- Holds a bolted-on deck to the top of a frame post, so that it can't slide or lift.
- Datum: the axis of the M8 bolt, which runs sideways through the deck's 40 mm side tube.
- Post: 40 mm square, centred under the axis, its top 20 below it. Weight rests on that top, not on the lug. But 400 N of trays on the deck's far corner can lift the tube here with about 250 N and push it forward with about 400 N.
- The deck tube's outer face lies 2 mm inboard of the post's outer face; shims fill the gap.
- Deck and frame are separate weldments and may miss each other by a few millimetres, mostly fore and aft.
- The bolt has a 21 mm heavy washer.
- Used outdoors; 80 needed a year.

Since the post takes the weight, the lug only has to clamp against 250 N of lift and 400 N of push, which one M8 bolt holds by friction. A flat strip of 6 mm S235 does it, 40 wide like the post and 150 high. It overlaps the post by 110 mm, which gives two long side welds, and reaches 20 above the bolt, level with the deck tube's top.

The scatter between the weldments decides the hole. It is a level slot, 17 x 11, so an M8 bolt can move 4.5 mm fore and aft and 1.5 mm up and down from the middle. The 21 mm washer bridges its height of 11.

The strip is laser cut with 6 mm corners, tumbled to take off the burr, welded to the post and coated with the frame.

The part in CadQuery (millimetres):

```python
"""Deck lug."""

import cadquery as cq

SMALL = 40
CAP = 6
DECK_HOLE = 11

lug = (
    cq.Workplane("YZ", origin=(0, 0, (SMALL / 2 - 130) / 2))
    .box(SMALL, SMALL / 2 + 130, CAP)
    .edges("|X")
    .fillet(6)
)
slot = cq.Workplane("YZ").slot2D(DECK_HOLE + 6, DECK_HOLE).extrude(CAP, both=True)

result = lug.cut(slot)
```
